- The upper bar of a wrap-round bumper, the same at both ends of a vehicle.
- Datum: centreline, nearest axle, ground; sideways / outward past the axle / up, in mm.
- Both ends meet flat steel foot plates that face outward, 45 inboard of the axle; the bar's centre there is 693 either side and 912 up.
- Across the middle, a sheet panel 580 wide lies on its outer face, and two brackets hold it near 290 either side. Its centre there is 294 outward and 820 up.
- The body's corner is at 637/158, and must be cleared by 30. The tyre's crown rises to 715 up.
- Load: the vehicle pushes against a wall; this bar's share is 3.8 kN, spread between the brackets.
- Weather and scrapes. 80 a year.

One bent tube can do all of this without a joint at the corners, where a bumper gets hit. I use round tube, 31.75 mm with a 1.6 mm wall.

Between the brackets it is a beam of about 570 mm. Spread over that, 3.8 kN bends it with 3.8 × 570 / 8 = 271 N m. The modulus is 1,088 mm³, hence 249 MPa. S235 would yield, so it is S355. A narrow post that takes the whole push in mid-span can double that and bend the tube; I accept it for a part meant to be hit.

From each foot the tube runs straight, drops toward the corner, turns through about 85 degrees there and runs nearly level to the middle. All six bends have the same 65 mm radius, about twice the diameter, so one bending die makes them all. At least 69 mm stays straight at each end for clamping.

The part in FreeCAD (millimetres):

```python
"""Upper rail. Origin on the ground under the nearest axle, on the centreline; x sideways, z up, and y inboard, so that outward is minus."""

import math

import FreeCAD as App
import Part
from FreeCAD import Vector

Y = Vector(0, 1, 0)
T_LUG = 4.76
LIGHT_WALL = 1.6  # of the tubes that carry no suspension
POD_Y = 50
RAIL_D, RAIL_WALL, RAIL_BEND, RAIL_X, RAIL_Y = 31.75, LIGHT_WALL, 65, 693, -294
RAIL_Z = {"upper": (820, 834, 912), "lower": (674, 682, 775), "rear lower": (674, 745, 775)}  # in the middle, at the corner, at the foot plates
PLATE_X = 290


def mirrored(points):
    """The same corners on the other side of x = 0."""
    return [(-p[0], *p[1:]) for p in points]


def whole(half):
    """An outline from its half."""
    return [*half, *mirrored(half)[::-1]]


def rail_line(which):
    middle, corner, end = RAIL_Z[which]
    return whole([(RAIL_X, POD_Y - T_LUG, end), (RAIL_X, -35, end), (RAIL_X, -262, corner), (PLATE_X + 15, RAIL_Y, middle)])


def fillet_polyline(points, radius):
    """A wire through the points, with its corners rounded."""
    points = [Vector(*p) for p in points]
    edges = []
    start = points[0]
    for before, corner, after in zip(points, points[1:], points[2:]):
        a = (before - corner).normalize()
        b = (after - corner).normalize()
        half_angle = a.getAngle(b) / 2
        setback = radius / math.tan(half_angle)
        arc_start = corner + a * setback
        arc_end = corner + b * setback
        arc_middle = corner + (a + b).normalize() * (radius / math.sin(half_angle) - radius)
        edges.append(Part.LineSegment(start, arc_start).toShape())
        edges.append(Part.Arc(arc_start, arc_middle, arc_end).toShape())
        start = arc_end
    edges.append(Part.LineSegment(start, points[-1]).toShape())
    return Part.Wire(edges)


which = "upper"

line = rail_line(which)
path = fillet_polyline(line, RAIL_BEND)


def rod(radius):
    """A solid round bar along the path."""
    profile = Part.Wire([Part.makeCircle(radius, Vector(*line[0]), -Y)])
    return path.makePipeShell([profile], True, False)


result = rod(RAIL_D / 2).cut(rod(RAIL_D / 2 - RAIL_WALL))
Part.show(result)
```
